- Links a one-way clutch to the hollow mast of a small helicopter, and passes the rotor's lift to a bearing above.
- Datum: the clutch's lower face, z = 0. Clutch bore 15 mm, 11 mm long, without a keyway.
- Mast 11.99 mm in diameter, with a 4 mm reamed cross hole at z = 18.5.
- The mast bearing's inner ring starts at z = 24. It is 12 mm inside and about 15.8 mm outside, and the outer ring must not be touched.
- Torque 13.4 N m in steady use, 19.7 N m at peak. Lift up to 324 N.
- The mast must slide out by hand once it is untied.
- One per aircraft, 120 a year.

Between a 12 mm mast and a 15 mm clutch only 1.5 mm of wall remains, so this is heat-treated 42CrMo4, turned from bar.

The clutch seat is ground to 15.02 mm, since a press fit must carry the torque where there is no keyway. Whether it holds the 19.7 N m peak is to be tested. Above the seat the sleeve grows to 20 mm, and this shoulder locates the clutch.

A 4 mm cross hole takes a fitted bolt through sleeve and mast. At peak each shear plane carries 19.7 N m / 12 mm = 1.64 kN, or 131 MPa in the bolt. Two flats, 18 mm apart, give its head and nut a square seat and leave 3 mm of wall. With the bolt out, the mast slides free, since the bore is reamed to 12.02 mm: the clutch's press fit closes it by about 0.012 mm, which leaves about 0.018 mm under the clutch. In a 12 mm bore the mast would have only 0.01 mm of play to begin with, and would jam.

The last millimetre narrows to 15 mm, so the top presses only on the bearing's inner ring. Over the 38 mm² between its chamfers, 324 N is about 8.5 MPa.

The part in build123d (millimetres):

```python
"""Freewheel sleeve. A fitted bolt ties it to the mast, and its top carries the rotor's lift into the bearing above.

The clutch's lower face, the brief's z = 0, lies at z = 3 here.
"""

from collections import namedtuple
from build123d import *

GEAR_Z = 247
DECK_Z = 274
MAST_D = 12
CLUTCH_BOLT_Z = 268.5
BEARINGS = {"6901": (12, 24, 6), "6801": (12, 21, 5), "6900": (10, 22, 6), "6800": (10, 19, 5), "688": (8, 16, 5), "696": (6, 15, 5), "6705": (25, 32, 4), "CSK15": (15, 35, 11)}
Y = Vector(0, 1, 0)
Z = Vector(0, 0, 1)
SIDES = (-1, 1)
UP = (Align.CENTER, Align.CENTER, Align.MIN)
THREAD_PITCH = {2: 0.4, 2.5: 0.45, 3: 0.5, 4: 0.7, 5: 0.8, 6: 1, 7: 0.75, 8: 0.75}


def at(point, z=Z, x=None):
    return Plane(Vector(point), x_dir=x, z_dir=z).location


def outline(points, r=0):
    """A polygon. Its corners have the radius r, or the one that a point gives as its third number."""
    with BuildSketch() as sketch:
        Polygon(*[p[:2] for p in points], align=None)
        for p in points:
            if radius := p[2] if len(p) > 2 else r:
                fillet(sketch.vertices().sort_by_distance((*p[:2], 0))[0], radius)
    return sketch.sketch


def turned(outer, inner=(), edge=0.3, sharp=()):
    """The half section of a round piece, from (diameter, z) outside and inside. Its square edges get a lead-in chamfer."""
    inner = inner or [(0, outer[0][1]), (0, outer[-1][1])]
    pts, out = [Vector(d / 2, z) for d, z in (*outer, *inner[::-1])], []
    for k, p in enumerate(pts):
        a, b = p - pts[k - 1], pts[(k + 1) % len(pts)] - p
        square = a.normalized().cross(b.normalized()).Z > 0.99 and min(a.length, b.length) > 2.9 * edge and p.X > 0 and edge and (2 * p.X, p.Y) not in sharp
        out += [p - a.normalized() * edge, p + b.normalized() * edge] if square else [p]
    return [(round(p.X, 4), round(p.Y, 4)) for p in out]


def section(profile):
    return Plane.XZ * outline(profile)


def slab(x, y, z, mode=Mode.ADD):
    """A box between two values of each axis."""
    with Locations((min(x), min(y), min(z))):
        Box(abs(x[1] - x[0]), abs(y[1] - y[0]), abs(z[1] - z[0]), align=Align.MIN, mode=mode)


def peg(point, along, d, length, mode=Mode.ADD):
    with Locations(at(point, along)):
        Cylinder(d / 2, length, align=UP, mode=mode)


Bore = namedtuple("Bore", "at along d depth how through")


def bores(points, along, d, depth, how="drill", through=False):
    """Holes that start at the points. how: drill, flat (a flat floor), tap, ream or seat (bored, with a lead-in)."""
    return [Bore(Vector(p), Vector(along), d, depth, how, through) for p in points]


def pilot_depth(hole):
    return hole.depth + 3 * THREAD_PITCH[hole.d]


def drill(holes):
    for hole in holes:
        peg(hole.at, hole.along, hole.d, hole.depth, Mode.SUBTRACT)
        if hole.how == "tap" and not hole.through:
            peg(hole.at, hole.along, hole.d - THREAD_PITCH[hole.d], pilot_depth(hole), Mode.SUBTRACT)
        if hole.how == "seat":
            with Locations(at(hole.at, hole.along)):
                Cone(hole.d / 2 + 0.3, hole.d / 2, 0.3, align=UP, mode=Mode.SUBTRACT)


CLUTCH_Z = (3, 3 + BEARINGS["CSK15"][2])
RACE_SEAT = 15.02
SLEEVE_BORE = MAST_D + 0.02  # the clutch's press fit closes it by about 0.012, and the mast must still slide
CLUTCH_FLAT = 9
SLEEVE_TOP = DECK_Z - GEAR_Z
CLUTCH_SLEEVE = turned([*[(RACE_SEAT, z) for z in CLUTCH_Z], (20, CLUTCH_Z[1]), (20, SLEEVE_TOP - 1), (15, SLEEVE_TOP - 1), (15, SLEEVE_TOP)], [(SLEEVE_BORE, CLUTCH_Z[0]), (SLEEVE_BORE, SLEEVE_TOP)])
SLEEVE_HOLE = bores([(0, CLUTCH_FLAT, CLUTCH_BOLT_Z - GEAR_Z)], -Y, 4, 2 * CLUTCH_FLAT, "ream", True)

with BuildPart() as sleeve:
    revolve(section(CLUTCH_SLEEVE), Axis.Z)
    for s in SIDES:
        slab((-9, 9), (s * CLUTCH_FLAT, s * 11), (CLUTCH_Z[1], SLEEVE_TOP), Mode.SUBTRACT)
    drill(SLEEVE_HOLE)

result = sleeve.part
```
